This block carries the rear hinge of a drum pedal's footboard and the player's resting heel, up to 300 N. Taking the middle of the hinge axis as datum, it stands on a flat steel plate 10.5 mm below; the plate is 75 mm wide or more and ends 24.5 mm behind. Two M5 screws come up through the plate, 24 mm to each side and 12 mm behind, and reach 7.1 mm into the block. A knurled hinge pin, 6.04 mm over the knurl and 68 mm long, must sit tight in it. The footboard's tongue turns on the pin: it is 38.7 mm wide over its bush flanges and sweeps a 9.5 mm radius. The board's deck starts 7.5 mm ahead of the axis, with its underside 6.5 mm above it, and tilts up by about 19°. It is used on damp stages; 30,000 are needed a year.

The block has to hold a pin on both sides of a moving tongue and stand flat on the plate. Die-cast aluminium A380 gives that shape in one piece at this volume, with only the hinge bore and two threads to cut.

Two ears flank a gap that is 39 mm wide at the sole and opens upward with 1.5° of draft, so the 38.7 mm tongue turns freely. The gap's rear wall starts 10 mm behind the axis, 0.5 mm clear of the tongue's sweep. The ears are bored 6 mm in one line, which leaves 0.04 mm of interference on the pin.

The front of the ears is rounded at 8.5 mm, which leaves room for the deck's rear edge as the toe rises. The top is 20 mm above the plate and chamfered 3 mm for the player's heel. Pockets from below avoid thick metal: the rear one leaves a 4 mm roof. The M5 threads are 8.8 mm deep, more than the screws' 7.1 mm.

The model, in CadQuery:

```python
"""Heel. The origin lies on the sole, 10.5 mm below the middle of the hinge axis; +Y points to the toe."""

import cadquery as cq

DRAFT, CORE_DRAFT, ROOT_R = 1.5, 2.5, 0.8  # outside faces and pockets of the castings
TAP_DRILL = {3: 2.5, 4: 3.3, 5: 4.2, 6: 5, 8: 6.8}
M5_TAPPED = 8.8
M5_DRILLED = 10
HINGE_H = 10.5
HINGE_D = 6
HEEL_W, HEEL_H, HEEL_REAR, HEEL_FRONT, HEEL_R, HEEL_GAP = 67, 20, -21.5, 6, 10, 39
HEEL_SCREWS = [(-24, -12), (24, -12)]
TONGUE_R = 9.5


def window(x0, x1, y0, y1, r, height, angle=CORE_DRAFT):
    """A drafted block on the XY plane with rounded corners, its sides leaning in by angle."""
    section = cq.Sketch().rect(x1 - x0, y1 - y0).vertices().fillet(r)
    return (
        cq.Workplane("XY", origin=((x0 + x1) / 2, (y0 + y1) / 2, 0))
        .placeSketch(section)
        .extrude(height, taper=angle)
    )


def pocket(x0, x1, y0, y1, r, height):
    """The core of a drafted pocket, with the radius ROOT_R round its floor."""
    return window(x0, x1, y0, y1, r, height).faces(">Z").edges().fillet(ROOT_R)


def drill(d, depth, drilled):
    """A tapped hole of size d that goes on to `drilled` at the tap drill's size, with its drill point."""
    r = TAP_DRILL[d] / 2
    return (
        cq.Workplane("XZ")
        .polyline([(0, -1), (d / 2, -1), (d / 2, depth), (r, depth), (r, drilled), (0, drilled + 0.6 * r)])
        .close()
        .revolve(360, (0, 0, 0), (0, 1, 0))
    )


def heel_casting():
    outline = (
        cq.Sketch()
        .rect(HEEL_W, HEEL_FRONT - HEEL_REAR)
        .vertices("<Y")
        .fillet(HEEL_R)
        .reset()
        .vertices(">Y")
        .fillet(4)
    )
    heel = (
        cq.Workplane("XY", origin=(0, (HEEL_REAR + HEEL_FRONT) / 2, 0))
        .placeSketch(outline)
        .extrude(HEEL_H, taper=DRAFT)
        .faces(">Z")
        .edges()
        .chamfer(3)
    )
    nose = (
        cq.Workplane("YZ")
        .moveTo(-15, HEEL_H)
        .lineTo(HEEL_FRONT - 8.5, HEEL_H)
        .tangentArcPoint((HEEL_FRONT, HEEL_H - 8.5), relative=False)
        .lineTo(HEEL_FRONT, 5)
        .lineTo(15, 5)
        .lineTo(15, 30)
        .lineTo(-15, 30)
        .close()
        .extrude(HEEL_W, both=True)
    )
    heel = heel.cut(nose)
    heel = heel.cut(window(-HEEL_GAP / 2, HEEL_GAP / 2, -TONGUE_R - 0.5, 15, 1, HEEL_H, -DRAFT))
    heel = heel.cut(pocket(-19.5, 19.5, -18.5, -13, 2, HEEL_H - 4))  # cored from below
    for x0, x1 in ((-29.5, -23), (23, 29.5)):
        heel = heel.cut(pocket(x0, x1, -7, 3, 2, HINGE_H + 4))
    screws = cq.Workplane("XY").pushPoints(HEEL_SCREWS).circle(4 / 2).extrude(HEEL_H - 4, taper=2)
    return heel.cut(screws)


heel = heel_casting()
hinge = cq.Workplane("YZ").center(0, HINGE_H).circle(HINGE_D / 2).extrude(HEEL_W, both=True)
heel = heel.cut(hinge)
for x, y in HEEL_SCREWS:
    heel = heel.cut(drill(5, M5_TAPPED, M5_DRILLED).translate((x, y, 0)))

result = heel
```
